- Output member of a small planetary reducer: it carries three planets and drives a coupling.
- Datum: front face of its only bearing, 12 × 21 × 5 mm, which sits in a housing.
- In front: a clamp coupling with a 6 mm D-bore, flat 2.5 mm from the axis, from 2.3 to 7.5 mm ahead.
- Behind the bearing: a housing lip with a 19 mm opening, 5 to 6 mm back, then a room of 28 mm diameter.
- Planets: three, evenly spaced 9 mm from the axis, front faces 10.2 mm back. They turn on headed pins with 3 mm shanks, 3.6 mm long.
- Torque up to 1.6 N m at 50 rpm. The bearing must stay on under handling and heat.
- -60 to +200 °C, PFPE grease.
- 200 needed a year.

One bearing carries everything here, so journal and flange have to run true to each other. The carrier is turned in one chucking from quenched and tempered 420 stainless, which grows with the steel bearing. The pin holes are then reamed on the mill.

The 12.005 mm journal is a light press in the bearing. A 13.8 mm shoulder stops the ring from behind, and a groove of 11.5 × 1.1 mm in front takes a standard circlip.

The flange is 26 mm in diameter, 1 mm clear of the housing all round, with 2.5 mm of metal outside each pin hole. It is 3.7 mm thick, enough for the whole shank. Each pin carries 1.6 / 3 / 0.009 = 59 N, and holes reamed 0.02 mm under size hold it by press fit. The flange ends 0.2 mm short of the planets.

The nose is 6 mm in diameter, with a flat 5.8 mm long for the coupling's D-bore.

The part in CadQuery (millimetres):

```python
"""Carrier. z = 0 is the nose's tip and z points forward; the bearing's front face lies at z = -8."""

import cadquery as cq

PRESS = 0.02  # holes for pressed pins are reamed so much under size
K5 = 0.005
RUN = 0.03  # play of a planet's bush on its pin
LEAD = 0.3  # chamfer of the nose's tip, the flange's edges and the pins' shanks
B6801 = (12, 21, 5)
COUPLING_BORE, COUPLING_FLAT = 6, 2.5  # D-bores
SHAFT_FLAT, SHAFT_FLAT_L = COUPLING_FLAT - 0.02, 5.8
FINE = 0.3
SUN_Z = 12
PLANET_Z = 48
ORBIT = FINE * (SUN_Z + PLANET_Z) / 2
PLANET_ANGLES = (0, 120, 240)
CARRIER_STEPS = [(COUPLING_BORE, 6, LEAD), (B6801[0] + K5, 0.9, 0.2), (11.5, 1.1, 0), (B6801[0] + K5, 5, 0), (13.8, 1.3, 0), (26, 3.7, LEAD)]  # groove for DIN 471 12 x 1
PLANET_T = 4
BUSH_BORE = 4
PLANET_FLOAT = 0.3
PIN_STEPS = [(3, 3.6, LEAD), (BUSH_BORE - RUN, PLANET_T + PLANET_FLOAT, 0), (7, 0.6, 0.1)]  # shank, journal, and the head that keeps the planet on
PIN_LEAD = 0.15


def shaft_flat():
    """The flat that the coupling's D-bore drives by, from a shaft's end."""
    return cq.Workplane("XY", origin=(0, SHAFT_FLAT, -SHAFT_FLAT_L)).box(
        COUPLING_BORE, COUPLING_BORE, SHAFT_FLAT_L, centered=(True, False, False)
    )


def step_ends(steps):
    """z at the front of each step of a shaft, and at its rear end."""
    return [-sum(step[1] for step in steps[:k]) for k in range(len(steps) + 1)]


def shaft_points(steps):
    """Radius and z along a stepped shaft; a step's chamfer goes on those of its corners that stand out."""
    ends, points = step_ends(steps), []
    for k, (d, _, c) in enumerate(steps):
        before = steps[k - 1][0] if k else 0
        after = steps[k + 1][0] if k + 1 < len(steps) else 0
        points += [(d / 2 - c, ends[k]), (d / 2, ends[k] - c)] if c and d - before > 2 * c else [(d / 2, ends[k])]
        points += [(d / 2, ends[k + 1] + c), (d / 2 - c, ends[k + 1])] if c and d - after > 2 * c + 0.2 else [(d / 2, ends[k + 1])]
    return points


points = shaft_points(CARRIER_STEPS)
pin_bore = PIN_STEPS[0][0] - PRESS

carrier = (
    cq.Workplane("XZ")
    .polyline([(0, 0), *points, (0, points[-1][1])])
    .close()
    .revolve(360, (0, 0), (0, 1))
    .cut(shaft_flat())
    .faces("<Z")
    .workplane(origin=(0, 0, 0))
    .polarArray(ORBIT, PLANET_ANGLES[0], 360, len(PLANET_ANGLES))
    .cskHole(pin_bore, pin_bore + 2 * PIN_LEAD, 90)
)

result = carrier
```
